Upper half of the body of a small folding quadcopter. Millimetres: x right (seen from the front), y to the tail, z up from the ground.
- Meets the lower shell at z 22. Under each hinge that shell has walls 1.2 thick and its floor at z 21.2.
- Eight 1.7 x 5 tapping screws enter from below, through webs ending at z 28: on the hinge axes (±44.7, ±57.1), and at (±25, -32) and (±19.7, 48).
- Four arms, 11 wide, z 24.3 to 31.6, swing about those axes on 7 mm posts, from 37° off x through 125° toward the waist. This part stops them at both ends. Worst push: 15 N sideways, 38 from the hinge.
- Leaf springs at (±32.4, ±46.3), tops at z 31.3, must not lift.
- A battery, 32.6 wide, top at z 24.7, slides in at the tail, y 58; hold it down. The barb of its latch, 12 wide and up to z 25.9, must catch behind this part's tail wall.
- Switch knob at (0, -42.3), top at z 38.3, travel 0.25, pressed from outside.
- A trim fills the nose ahead of y -60.5, up to z 35.5.
- Boards inside need air.
- 200,000 a year.

One moulding can be roof, hinge forks, arm stops and power button, so I mould it in ABS with a 1.2 mm wall and 1.5 degrees of draft on the flanks. Each fork opening runs down to the parting at z 22, so the core forms it, and its two ends are the stops.

The open stop is the hard case: 15 N x 38 mm on a lever of under 7 mm is more than 80 N. A pad thickens the wall there, and a rib below it reaches z 21.3, behind the rim of the lower shell, which then shares the push. Gussets back the two front stubs, beside the trim's window.

The button is a 9.2 mm disc on a 4.2 mm neck, freed by a 0.8 mm slit. Its plunger ends 0.3 mm above the knob. Roof ribs end at z 25, 0.3 mm over the battery, and short ribs stand 0.1 mm over the springs. The tail wall ends at z 25 too, so the latch's barb catches 0.9 mm deep behind it. Two slotted grilles and four gills let air through.

The model, in build123d:

```python
"""Top shell."""

import math
from functools import cache
from build123d import *

WALL = 1.0
TOP_WALL = 1.2
STUB_WALL = 1.2
DRAFT = 1.0
SHELL_DRAFT = 1.5
RIB_DRAFT = 0.6
RIB, THICK_RIB = 1.0, 1.35
BIG_SCREW = (1.7, 5, 3.2, 1.4)
BIG_PILOT = 1.3
BIG_BOSS = 3.8
ROTOR_X, ROTOR_Y = 75, 80
ARM_ANGLE = 37
CORNERS = {"front left": (-1, -1), "front right": (1, -1), "rear left": (-1, 1), "rear right": (1, 1)}
PIVOT_X = -38
FOLD = 125
PARTING_Z = 22
NOSE_Y, TAIL_Y = -73, 58.2
FRONT_PLAN = [(14, NOSE_Y), (28.5, -62), (32, -28), (12, -10)]
WAIST_PLAN = [(22.6, -32), (22.6, 50), (21.5, TAIL_Y)]
REAR_PLAN = [(15, 22.6), (27.2, 31.8), (25.8, 51), (19, 57.3)]
ROOF_ROWS = [(-75, 33.4, 0.1), (-70, 37.6, 0.12), (-64, 40.5, 0.16), (-57, 42.6, 0.21), (-49, 43.8, 0.24), (-39, 44.5, 0.26), (-27, 44.9, 0.27),
             (-13, 44.9, 0.27), (2, 44.6, 0.27), (17, 44, 0.27), (31, 43.1, 0.27), (43, 42.1, 0.27), (52, 40.9, 0.27), (60, 39.1, 0.27)]
CROWN_X, CROWN_DROP = 15.5, 0.8
CREASE_X, CREASE_Y, CREASE_LEAN, BAND_SLOPE = 26.3, -24, 0.055, 0.72
FLANK = (16, 0.95, 0.68)  # x, drop there, slope
HAUNCH, HAUNCH_RISE = (21, 4.3, 0.3), (31, 0.055)  # the haunches swell toward the cowls: from y, slope
COWL_X, COWL_D, COWL_Z, COWL_Y = 17.3, 7.4, 37.3, (45, 52, 57)
NOSE_SEAM, NOSE_SEAM_ROUND = [(13, -68.5), (24.6, -58.4), (31, -58.4)], 4
SEAM_W, SEAM_DEPTH = 0.6, 0.25
FRONT_GRILLE = (11.6, -56.8, 39.9, 10, 2.3, 1, 41.9)
REAR_GRILLE = (9.8, 50, 37.6, 6, 3.2, 1.9, 40)
GRILLE_DRAFT, GRILLE_CORNER, REAR_RAMP = 18, 0.8, 23
GILLS, GILL_SIZE, GILL_ANGLE = [(21, 34.5), (20.8, 41)], (7, 1.6), 8
BUTTON_Y, BUTTON_D, BUTTON_NECK, BUTTON_ROOT_Y, BUTTON_GAP = -39, 9.2, 4.2, -28, 0.8
BUTTON_PLAY = 0.3
PLUNGER_D = 2.2
PLUNGER_Y = -42.3
BODY_SCREWS = [(25, -32), (19.7, 48)]
WELL_Z, BOSS_CORE = 28, 8
STUB_HALF, STUB_TIP_X, STUB_ROOT_X = 9, -30.3, -70
STUB_CORNER = (3.7, 4.5)
STUB_BOTTOM_Z, STUB_TOP_Z, STUB_BEVEL = 20, 34, 1.0
POST_WEB_Z = 28
HINGE_PLAY = 0.2
STOP_PAD_X = 2.5
STOP_FOOT_Y, STOP_FOOT_PLAY, STOP_FOOT_LEAD = 6.4, 0.1, 0.2
GUSSET_X, GUSSET_Z = (-60, -52), 32.5
BUMP_ANGLE = 180 - FOLD / 2
LEAF_AT = 6.4
LEAF_L = 10.5
LEAF_Z = 24.7
LEAF_H = 6.6
LEAF_KEY = (7, 2.2)
LEAF_RIM = 1.1
ARM_W = 11
ARM_RIM_Z = 24.3
ARM_TOP_Z = 31.6
TRIM_END_Y = -60.5
TRIM_TOP = [(30, 31.3), (24, 35.5), (14, 32.6)]
TRIM_GAP = 0.1
PACK_W = 32.6
PACK_Z1 = 24.7
PACK_PLAY = 0.3
PACK_SIDE_PLAY = 0.2
BRIDGE_Y = (-5, 2)
ROOF_RIB_END_Y = 46
TAIL_RIB_X = 11.7
FLIGHT_Z = 28
FLIGHT_T = 0.8
SWITCH_H = 9.5
LEAF_KEY_AT = (LEAF_AT, LEAF_L + LEAF_RIM + LEAF_KEY[0] / 2)
LOW = (Align.CENTER, Align.CENTER, Align.MIN)
FLIGHT_TOP_Z = FLIGHT_Z + FLIGHT_T
TUNNEL_X, TUNNEL_Z = PACK_W / 2 + PACK_SIDE_PLAY, PACK_Z1 + PACK_PLAY


def lean(height, angle=DRAFT):
    return abs(height) * math.tan(math.radians(angle))


def both(points):
    """Each point, and its image on the left."""
    return [(side * x, *rest) for x, *rest in points for side in (-1, 1)]


def outline(half, inset=0):
    """A sketch that is symmetric about y, from its right half."""
    with BuildSketch() as sketch:
        Polygon(*half, *[(-x, y) for x, y in reversed(half)], align=None)
        if inset:
            offset(amount=-inset, kind=Kind.INTERSECTION)
    return sketch.sketch


def drafted(sketch, z0, z1, angle=DRAFT):
    """The sketch stands at z0 and narrows toward z1."""
    way, face = Vector(0, 0, math.copysign(1, z1 - z0)), Pos(0, 0, z0) * sketch.face()
    with BuildPart() as form:
        extrude(face, amount=abs(z1 - z0), dir=way)
        if angle:
            sides = [f for f in form.faces() if abs(f.normal_at().Z) < 0.5]
            draft(sides, Plane((0, 0, z0), z_dir=way), angle)
    return form.part


def block(x0, x1, y0, y1, z0, z1, angle=0):
    """A box that has these sizes at z0 and narrows toward z1."""
    with BuildSketch() as base:
        with Locations(((x0 + x1) / 2, (y0 + y1) / 2)):
            Rectangle(abs(x1 - x0), abs(y1 - y0))
    return drafted(base.sketch, z0, z1, angle)


def rib(x0, x1, y0, y1, root, tip, angle=RIB_DRAFT):
    """A rib, or the steel that forms a window: these sizes at its tip, thicker toward its root."""
    more = lean(tip - root, angle)
    return block(min(x0, x1) - more, max(x0, x1) + more, min(y0, y1) - more, max(y0, y1) + more, root, tip, angle)


def peg(d, root, tip, angle=RIB_DRAFT):
    """A boss, or the pin that cores a hole: this diameter at its tip, thicker toward its root."""
    with BuildPart() as form:
        with BuildSketch(Plane.XZ):
            Polygon((0, root), (d / 2 + lean(tip - root, angle), root), (d / 2, tip), (0, tip), align=None)
        revolve(axis=Axis.Z)
    return form.part


def turned(*profile):
    with BuildPart() as form:
        with BuildSketch(Plane.XZ):
            Polygon(*profile, align=None)
        revolve(axis=Axis.Z)
    return form.part


def bore(d, mouth, floor, lead=0.3, angle=0):
    """A hole with a lead-in at its mouth."""
    way, r = math.copysign(1, floor - mouth), d / 2 + lean(floor - mouth, angle)
    return turned((0, mouth), (r + lead, mouth), (r, mouth + way * lead), (d / 2, floor), (0, floor))


def across(profile, x0, x1):
    """A side view (y, z), drawn out from x0 to x1."""
    with BuildPart() as form:
        with BuildSketch(Plane.YZ.offset(x0)):
            Polygon(*profile, align=None)
        extrude(amount=x1 - x0, dir=(1, 0, 0))
    return form.part


def lengthwise(sketch, y0, y1):
    """A front view (x, z), drawn out from y0 to y1."""
    with BuildPart() as form:
        extrude(Plane.XZ.offset(-y0) * sketch.face(), amount=y1 - y0, dir=(0, 1, 0))
    return form.part


def arch(width, z0, centre):
    """A round-topped outline that widens a little toward z0."""
    r, a = width / 2, math.radians(2 * DRAFT)
    x, z = r * math.cos(a), centre + r * math.sin(a)
    foot = x + lean(z - z0, 2 * DRAFT)
    with BuildSketch() as sketch:
        with BuildLine():
            Polyline((-x, z), (-foot, z0), (foot, z0), (x, z))
            ThreePointArc((x, z), (0, centre + r), (-x, z))
        make_face()
    return sketch.sketch


def bevelled(sketch, z0, z1, bevel, inset=0, angle=DRAFT):
    """A drafted form whose far edge is chamfered; the chamfer of an inset form keeps the wall even."""
    with BuildPart() as form:
        add(drafted(sketch, z0, z1, angle))
        chamfer(form.faces().sort_by(Axis.Z)[-1 if z1 > z0 else 0].edges(), bevel - inset * (2 - math.sqrt(2)))
    return form.part


def under(line, inset):
    """All that lies under a slope (y, z) which falls toward the tail, and inset beyond it."""
    (y0, z0), (y1, z1) = line
    slope = (z1 - z0) / (y1 - y0)
    up = inset * math.hypot(1, slope)
    return across([(y0 - 10, z0 - 10 * slope + up), (y1 + 10, z1 + 10 * slope + up), (y0 - 10, z1 + 10 * slope + up)], -40, 40)


def heading(corner):
    side, end = CORNERS[corner]
    return math.degrees(math.atan2(end * math.sin(math.radians(ARM_ANGLE)), side * math.cos(math.radians(ARM_ANGLE))))


def station(corner):
    side, end = CORNERS[corner]
    return Location((side * ROTOR_X, end * ROTOR_Y, 0), (0, 0, heading(corner)))


def hand(corner):
    """1 where the arm folds clockwise, so that the closed side of its stub is +y; these rotors turn clockwise too."""
    side, end = CORNERS[corner]
    return side * end


def pivot(corner):
    return station(corner) * Pos(PIVOT_X, 0, 0)


def detent(corner):
    """The frame of a leaf spring: x points from the hinge to the bump on the leaf, which clicks into the arm. The leaf is turned over for the other hand."""
    return pivot(corner) * Rot(0, 0, hand(corner) * BUMP_ANGLE)


def leaf_key(corner):
    return detent(corner) * Pos(LEAF_KEY_AT[0], hand(corner) * LEAF_KEY_AT[1])


def roof(section, inset):
    """Lofts a section, given as the falls from the ridge on its right side, along the roof's rows."""
    with BuildPart() as form:
        for k, (y, z, shoulder) in enumerate(ROOF_ROWS):
            before, after = ROOF_ROWS[max(k - 1, 0)], ROOF_ROWS[min(k + 1, len(ROOF_ROWS) - 1)]
            slope, falls = section(y, shoulder)
            ridge = z - inset * math.hypot(1, slope, (after[1] - before[1]) / (after[0] - before[0]))
            right = [(x, ridge - fall) for x, fall in falls[1:]]
            left = [(-x, h) for x, h in right]
            with BuildSketch(Plane.XZ.offset(-y)):
                with BuildLine():
                    ThreePointArc(left[0], (0, ridge - falls[0][1]), right[0])
                    Polyline(*right, (right[-1][0], 0), (left[-1][0], 0), *reversed(left))
                make_face()
        loft()
    return form.part


@cache
def crown_roof(inset):
    def section(y, shoulder):
        crease = CREASE_X + (y - CREASE_Y) * CREASE_LEAN - 0.3 * inset
        fall = CROWN_DROP + (crease - CROWN_X) * shoulder
        return shoulder, [(0, 0), (CROWN_X, CROWN_DROP), (crease, fall), (crease + 12, fall + 12 * BAND_SLOPE)]

    return roof(section, inset)


def pitched_roof(facet, inset, rise=(0, 0)):
    x, drop, slope = facet

    def section(y, shoulder):
        fall = drop - max(y - rise[0], 0) * rise[1]
        return slope, [(0, fall - 10 * slope), (x - 6, fall - 6 * slope), (x + 12, fall + 12 * slope)]

    return roof(section, inset)


def stub_plan(inset):
    with BuildSketch() as sketch:
        side = [(STUB_ROOT_X, STUB_HALF), (STUB_TIP_X - STUB_CORNER[0], STUB_HALF), (STUB_TIP_X, STUB_HALF - STUB_CORNER[1])]
        Polygon(*[(x, -y) for x, y in side], *reversed(side), align=None)
        if inset:
            offset(amount=-inset, kind=Kind.INTERSECTION)
    return sketch.sketch


def cowl(inset):
    """The round nacelle on each corner of the tail, with its pointed front."""
    r, (tip, mouth, back) = COWL_D / 2 - inset, COWL_Y
    with BuildPart() as form:
        add(lengthwise(arch(2 * r, COWL_Z - 4, COWL_Z), mouth + inset, back - inset))
        if not inset:
            with Locations(Location((0, mouth + 0.5, COWL_Z - 0.4), (90, 0, 0))):
                Cone(r - 0.6, 1.2, mouth - tip, align=LOW)
    return form.part


def scoop(half, y0, y1, floor, top, inset):
    """A drafted recess with round corners; these sizes at its floor."""
    more = inset * math.tan(math.radians(45 - GRILLE_DRAFT / 2)) + lean(top - floor + inset, GRILLE_DRAFT)
    with BuildSketch() as mouth:
        with Locations((0, (y0 + y1) / 2)):
            RectangleRounded(2 * (half + more), y1 - y0 + 2 * more, GRILLE_CORNER + more)
    return drafted(mouth.sketch, top, floor - inset, GRILLE_DRAFT)


def grille_recesses(inset):
    half, back, z = FRONT_GRILLE[:3]
    rear_half, rear_back, rear_z = REAR_GRILLE[:3]
    with BuildPart() as rear:
        add(scoop(rear_half, rear_back - 16, rear_back, rear_z, rear_z + 9, inset))
        add(under([(rear_back - 12, rear_z + lean(12, REAR_RAMP)), (rear_back, rear_z)], -inset), mode=Mode.SUBTRACT)
    return [scoop(half, back - 10, back, z, z + 7, inset), rear.part]


def grille_slots():
    return [rib(x - width / 2, x + width / 2, back - 0.5, back + 3, z - 2, top, DRAFT)
            for _, back, z, count, pitch, width, top in (FRONT_GRILLE, REAR_GRILLE) for x in ((k - (count - 1) / 2) * pitch for k in range(count))]


@cache
def top_skin(inset):
    tower = lambda plan: drafted(outline(plan, inset), PARTING_Z, 50, SHELL_DRAFT)
    with BuildPart() as haunches:
        add(tower(REAR_PLAN))
        add(pitched_roof(HAUNCH, inset, HAUNCH_RISE), mode=Mode.INTERSECT)
    with BuildPart() as cowls:
        with Locations(*both([(COWL_X, 0)])):
            add(cowl(inset))
    with BuildPart() as skin:
        add(tower(WAIST_PLAN))
        add(pitched_roof(FLANK, inset), mode=Mode.INTERSECT)
        add(tower(FRONT_PLAN))
        add(haunches.part)
        add(crown_roof(inset), mode=Mode.INTERSECT)
        add(cowls.part)
        with Locations(*map(station, CORNERS)):
            add(bevelled(stub_plan(inset), PARTING_Z, STUB_TOP_Z - inset, STUB_BEVEL, inset))
        add(grille_recesses(inset), mode=Mode.SUBTRACT)
    return skin.part


def fork_opening(corner):
    """What the arm sweeps in its stub. The two ends of the opening are the stops."""
    half, fold, turn = ARM_W / 2 + lean(ARM_RIM_Z - PARTING_Z) + 0.02, math.radians(FOLD), hand(corner)
    along, aside = Vector(math.cos(fold), -math.sin(fold)), Vector(-math.sin(fold), -math.cos(fold))
    points = [(0, half), (12, half), (12, -12), tuple(aside * half + along * 18)[:2], tuple(aside * half)[:2]]
    with BuildSketch() as sweep_:
        Polygon(*[(x, turn * y) for x, y in points][::-turn], align=None)
    return pivot(corner) * drafted(sweep_.sketch, PARTING_Z, ARM_TOP_Z + HINGE_PLAY)


def stop_foot(corner):
    """A rib under the open stop. Its end drops in behind the rim of the lower stub, so that both shells take a push on the arm"""
    turn, tip = hand(corner), STUB_BOTTOM_Z + STUB_WALL + STOP_FOOT_PLAY
    with BuildPart() as foot:
        add(bevelled(stub_plan(STUB_WALL / 2), PARTING_Z, STUB_TOP_Z - STUB_WALL / 2, STUB_BEVEL))
        add(bevelled(stub_plan(STUB_WALL + STOP_FOOT_PLAY), PARTING_Z, tip, STOP_FOOT_LEAD))
        add(rib(PIVOT_X, STUB_TIP_X, turn * STOP_FOOT_Y, turn * STUB_HALF, STUB_TOP_Z, tip), mode=Mode.INTERSECT)
    return station(corner) * foot.part


def trim_window():
    top = [(x, z + TRIM_GAP) for x, z in TRIM_TOP]
    return lengthwise(outline([(top[0][0], PARTING_Z - 1), *top]), NOSE_Y - 2, TRIM_END_Y + TRIM_GAP)


def tail_window():
    return rib(-TUNNEL_X, TUNNEL_X, TAIL_Y - 3, TAIL_Y + 2, PARTING_Z - 1, TUNNEL_Z, DRAFT)


def roof_openings():
    """The slit that frees the power button, and the gills."""
    with BuildSketch() as slits:
        for more, mode in ((BUTTON_GAP, Mode.ADD), (0, Mode.SUBTRACT)):
            with Locations((0, BUTTON_Y)):
                Circle(BUTTON_D / 2 + more, mode=mode)
                Rectangle(BUTTON_NECK + 2 * more, BUTTON_ROOT_Y - BUTTON_Y, align=(Align.CENTER, Align.MIN), mode=mode)
        for x, y in both(GILLS):
            with Locations((x, y)):
                SlotOverall(*GILL_SIZE, rotation=-math.copysign(GILL_ANGLE, x))
    with BuildPart() as openings:
        extrude(Plane.XY.offset(STUB_TOP_Z + 0.5) * slits.sketch, amount=13)
    return openings.part


def roof_marks():
    """The panel seam across the nose, and the power symbol on the button."""
    with BuildSketch() as marks:
        with BuildLine():
            course = [*[(-x, y) for x, y in reversed(NOSE_SEAM)], *NOSE_SEAM]
            for shift in (0, SEAM_W):
                FilletPolyline(*[(x, y + shift) for x, y in course], radius=NOSE_SEAM_ROUND)
            for x, y in (course[0], course[-1]):
                Line((x, y), (x, y + SEAM_W))
        make_face()
        with Locations((0, BUTTON_Y)):
            Circle(BUTTON_D / 3)
            Circle(BUTTON_D / 3 - SEAM_W, mode=Mode.SUBTRACT)
            Rectangle(4 * SEAM_W, BUTTON_D / 2, align=(Align.CENTER, Align.MIN), mode=Mode.SUBTRACT)
            Rectangle(SEAM_W, BUTTON_D / 2.5, align=(Align.CENTER, Align.MIN))
    with BuildPart() as grooves:
        extrude(Plane.XY.offset(STUB_TOP_Z) * marks.sketch, amount=13)
        add(crown_roof(SEAM_DEPTH), mode=Mode.SUBTRACT)
    return grooves.part


@cache
def make_top_shell():
    with BuildPart() as fittings:
        with Locations(*both(BODY_SCREWS)):
            add(peg(BIG_BOSS, 46, WELL_Z))
        for corner in CORNERS:  # these keep the detent springs on their keys
            with Locations(leaf_key(corner)):
                add(rib(-LEAF_KEY[1], LEAF_KEY[1], -THICK_RIB / 2, THICK_RIB / 2, STUB_TOP_Z, LEAF_Z + LEAF_H + 0.1))
            with Locations(pivot(corner)):  # this backs the open stop
                add(rib(STOP_PAD_X, STUB_HALF, hand(corner) * (ARM_W / 2 - 0.5), hand(corner) * STUB_HALF, STUB_TOP_Z, ARM_RIM_Z))
        add([*map(fork_opening, CORNERS)], mode=Mode.SUBTRACT)
        for corner in ("front left", "front right"):  # beside the trim's window, gussets lead a push on the open stop into the roof
            with Locations(station(corner)):
                add(rib(*GUSSET_X, hand(corner) * (STUB_HALF - STUB_WALL - TOP_WALL / 2), hand(corner) * (STUB_HALF - TOP_WALL / 2), 46, GUSSET_Z))
        with Locations(*map(pivot, CORNERS)):
            add(peg(BIG_BOSS, STUB_TOP_Z, POST_WEB_Z))
        with Locations((0, PLUNGER_Y)):
            add(peg(PLUNGER_D, 46, FLIGHT_TOP_Z + SWITCH_H + BUTTON_PLAY))
        # Ribs that hold the battery down, without a gap from the mouth at the tail to y 2, where a bridge of the lower shell takes over
        for x, in both([(TAIL_RIB_X,)]):
            add(rib(x - TOP_WALL / 2, x + TOP_WALL / 2, ROOF_RIB_END_Y - 2, TAIL_Y, 46, TUNNEL_Z))
        with BuildPart():
            add(rib(-TOP_WALL / 2, TOP_WALL / 2, BRIDGE_Y[1] + 0.2, ROOF_RIB_END_Y, 46, TUNNEL_Z, 0.55))
            add(across([(ROOF_RIB_END_Y - 2, TUNNEL_Z), (ROOF_RIB_END_Y + 1, TUNNEL_Z), (ROOF_RIB_END_Y + 1, TUNNEL_Z + 1.5)], -RIB, RIB), mode=Mode.SUBTRACT)
        add(top_skin(WALL / 2), mode=Mode.INTERSECT)
    with BuildPart() as shell:
        add(top_skin(0))
        add(top_skin(TOP_WALL), mode=Mode.SUBTRACT)
        add([*map(fork_opening, CORNERS), trim_window(), tail_window()], mode=Mode.SUBTRACT)
        add(grille_slots(), mode=Mode.SUBTRACT)
        add(roof_openings(), mode=Mode.SUBTRACT)
        add(roof_marks(), mode=Mode.SUBTRACT)
        add(fittings.part)
        add([*map(stop_foot, CORNERS)])
        with Locations(*both(BODY_SCREWS)):
            add(bore(BIG_PILOT - 2 * lean(BOSS_CORE - BIG_SCREW[1], RIB_DRAFT), WELL_Z, WELL_Z + BOSS_CORE, angle=RIB_DRAFT), mode=Mode.SUBTRACT)
        with Locations(*map(pivot, CORNERS)):
            add(bore(BIG_PILOT, POST_WEB_Z, STUB_TOP_Z - WALL, angle=RIB_DRAFT), mode=Mode.SUBTRACT)
    return shell.part


result = make_top_shell()
```
